- Closes the left end of a robot's suction mouth, and holds the skid that it lands on.
- Datum: x rearward from the skid's middle, z up from its sole, y out from the machine's middle plane. The plate's inner face is at y 169.
- Skid: 54 long, 30 wide and 10 high, centred at y 159. Two M6 screws at x -7 and 7, y 153, enter it from above.
- Side plate: meets the top edge from (x 101, z 90) to (50, 90), then down to (22, 72).
- Front plate: at x 20 to 22, from z 52 to 72.
- Back plate: from (101, 90) down to (79, 12).
- Landing load: 650 N on each of two skids, possibly on its inner edge.
- 20 a year.

A separate skid bracket would need a weld just where the landing load bends it. So wall and bracket are one piece: 5 mm sheet of 304, laser-cut, with a tab folded inward under the wall.

The tab lies on the skid's top at z 10. It is 37 mm long and 30 wide, as wide as the skid, and has two 6.6 mm holes, drilled after folding. If the skid lands on its inner edge, the lever to the wall is 27.5 mm: 650 × 27.5 over 37 × 5² / 6 = 154 mm³ gives 116 MPa, which 304 bears. If this skid lands alone on that edge, the tab takes twice that and may bend.

The wall follows the side and back plates' edges. In front it runs on past the front plate, and slopes down to the tab's front end at x -14, so the tab has wall above it all along. Behind the tab its lower edge is at z 22.5, well clear of the floor.

CAD program (CadQuery, mm):

```python
"""Left end plate. Here the skid's middle is at x -1068, and y is negative on this side; z is up from the skid's sole."""

import math
import cadquery as cq

PIPE_Z = 370
PIPE_FRONT = -808
ELBOW_R, ELBOW_ANGLE = 150, 30
NECK_ANGLE, NECK_L, COLLAR_L, THROAT_T = 40, 71, 20, 10
FLANGE_T = 10
MOUTH_S = 169
MOUTH_T = 5
MOUTH_BEND = 6.5
MOUTH_REAR, MOUTH_RIDGE, MOUTH_CHIN = (-967, 90), (-1018, 90), (-1056, 66)  # corners of the end plate
THROAT_REAR = -70
SKID_X, SKID, SKID_TAB, SKID_SCREW_X, SKID_SCREW_S = -1068, (54, 30, 10), (-14, 23), (-7, 7), 153
CLEAR = {6: 6.6, 8: 9, 10: 11, 12: 13.5, 16: 17.5, 20: 21}


def polar(centre, r, angle):
    return centre[0] + r * math.cos(math.radians(angle)), centre[1] + r * math.sin(math.radians(angle))


ELBOW_END = polar((PIPE_FRONT, PIPE_Z - ELBOW_R), ELBOW_R, 90 + ELBOW_ANGLE)
COLLAR_AT = NECK_L + 2 * FLANGE_T
THROAT = polar(ELBOW_END, COLLAR_AT + COLLAR_L + THROAT_T, 180 + NECK_ANGLE)


def throat_point(u):
    """On the throat, u up from its middle, as (x, z)."""
    return polar(THROAT, u, 90 + NECK_ANGLE)


def back_x(z):
    """Where the back of the mouth is, at height z."""
    x, top = throat_point(THROAT_REAR)
    return MOUTH_REAR[0] + (x - MOUTH_REAR[0]) * (z - MOUTH_REAR[1]) / (top - MOUTH_REAR[1])


def make_left_end_plate():
    s, low, knee = MOUTH_S + MOUTH_T, SKID[2], SKID[2] + MOUTH_T + MOUTH_BEND
    toe, heel = [SKID_X + x for x in SKID_TAB]
    # a tab is folded in under it for the skid
    tab = (
        cq.Workplane("YZ", origin=(toe, 0, 0))
        .moveTo(SKID[1] - s, low)
        .lineTo(MOUTH_T + MOUTH_BEND - s, low)
        .tangentArcPoint((-s, knee), relative=False)
        .lineTo(-s, knee + 1)
        .lineTo(-MOUTH_S, knee + 1)
        .lineTo(-MOUTH_S, knee)
        .tangentArcPoint((MOUTH_BEND - MOUTH_S, low + MOUTH_T), relative=False)
        .lineTo(SKID[1] - s, low + MOUTH_T)
        .close()
        .extrude(heel - toe)
    )
    plate = (
        cq.Workplane("XZ", origin=(0, -MOUTH_S, 0))
        .polyline([(toe, knee + 1), (back_x(knee + 1), knee + 1), MOUTH_REAR, MOUTH_RIDGE, MOUTH_CHIN])
        .close()
        .extrude(MOUTH_T)
    )
    screws = (
        cq.Workplane("XY", origin=(SKID_X, -SKID_SCREW_S, low))
        .pushPoints([(x, 0) for x in SKID_SCREW_X])
        .circle(CLEAR[6] / 2)
        .extrude(MOUTH_T)
    )
    return plate.union(tab).cut(screws)


result = make_left_end_plate()
```
